Close the lower end of a ceramic vacuum tube around a bellows, and carry the guide that keeps the moving stem from turning.

The ceramic's end face is the datum: alumina, 52 mm inside, 61.5 mm outside. The bellows, 35 mm outside with a 26 mm bore cuff, ends 4.7 mm outside that face; centre it and provide a braze lap. The guide bolts against your outer side. Its sleeve, 24 mm across, passes through your middle.

Three M4 studs, on a 38 mm circle at 0°, 120° and 240°, are welded to you and hold the guide. Six radial ribs on the guide, on a 45 mm circle from 30° in 60° steps, need recesses to stop it turning if the nuts slip. Each is a part-round of 2.2 mm radius, 3 mm long and 1.4 mm high, and needs 0.2 mm of side play.

Torque reaches 15 N·m. Air presses from outside. Brazing is at about 830 °C; 20,000 a year.

No hole may pierce this wall except the one that the bellows seals, so studs sit on the surface and the ribs get pressed beads.

The cap is a cup of 0.8 mm Kovar, which shrinks nearly with alumina. It is drawn, then nickel-plated for brazing. At 59 mm across, its edge has about 1 mm of ceramic outside it and 2.5 mm inside for fillets. The cup is 5.5 mm high, which puts its inner floor where the bellows ends.

A neck, 25.9 mm outside, rises 2 mm from the floor and centres the cuff. Its 24.3 mm bore lets the guide's sleeve through with 0.15 mm a side, and its rounded entry clears the sleeve's root.

The six beads are 1.6 mm deep with 2.4 mm radius, which gives each rib its 0.2 mm. They lie between the studs, so the welds keep flat land. Rounded ends let the sheet stretch into them.

The part in CadQuery (millimetres):

```python
"""Moving cap. A cup, outer face at z = 0, with a neck for the bellows and radial beads for the guide's ribs."""

import math

import cadquery as cq

CAP_T = 0.8  # thin, so that the lip gives as the seal cools
CUP_D, CUP_H, CUP_R = 59, 5.5, 2  # moving cap
BEADS, BEAD_CIRCLE, BEAD_L, BEAD_R, BEAD_DEPTH = 6, 45, 3, 2.4, 1.6  # stops for the guide's ribs
BRAZE_GAP = 0.1
BELLOWS_BORE = 26
NECK_D, NECK_H = BELLOWS_BORE - BRAZE_GAP, 2  # straight to this height above the floor; it centres this end of the bellows


def ring_edge(part, d, z):
    """The circular edge of diameter d at height z."""
    return part.edges("%CIRCLE").filter(lambda e: abs(2 * e.radius() - d) + abs(e.Center().z - z) < 1e-4)


def bead_edges(part, z):
    """The outlines of the beads at height z; the rings around the cap's axis have their centres on it."""
    return part.edges().filter(
        lambda e: abs(e.Center().z - z) < 1e-4 and math.hypot(e.Center().x, e.Center().y) > BEAD_CIRCLE / 4
    )


def beads(radius, z):
    """Round-ended radial beads, between the studs, cut off level at height z."""
    end, diagonal = BEAD_L / 2, radius * math.sqrt(0.5)
    bead = (
        cq.Workplane("XZ", origin=(0, 0, BEAD_DEPTH - BEAD_R))
        .moveTo(-end - radius, 0)
        .threePointArc((-end - diagonal, -diagonal), (-end, -radius))
        .lineTo(end, -radius)
        .threePointArc((end + diagonal, -diagonal), (end + radius, 0))
        .close()
        .revolve(360, (0, 0), (1, 0))
        .intersect(
            cq.Workplane("XY", origin=(0, 0, z)).box(BEAD_CIRCLE, BEAD_CIRCLE, CUP_H, centered=(True, True, False))
        )
        .val()
    )
    return (
        cq.Workplane("XY")
        .polarArray(BEAD_CIRCLE / 2, 180 / BEADS, 360, BEADS)
        .eachpoint(lambda place: bead.moved(place))
    )


cap = cq.Workplane("XY").circle(CUP_D / 2).extrude(CUP_H)
cap = cap.edges("<Z").fillet(CUP_R).faces(">Z").shell(-CAP_T)

cap = cap.union(beads(BEAD_R + CAP_T, CAP_T))
cap = bead_edges(cap, CAP_T).fillet(CAP_T)
cap = cap.cut(beads(BEAD_R, 0))
cap = bead_edges(cap, 0).fillet(2 * CAP_T)

cap = cap.union(cq.Workplane("XY").circle(NECK_D / 2).extrude(CAP_T + NECK_H))
cap = ring_edge(cap, NECK_D, CAP_T).fillet(CAP_T)
cap = cap.cut(cq.Workplane("XY").circle(NECK_D / 2 - CAP_T).extrude(CUP_H))
cap = ring_edge(cap, NECK_D - 2 * CAP_T, 0).fillet(2 * CAP_T)

result = cap
```
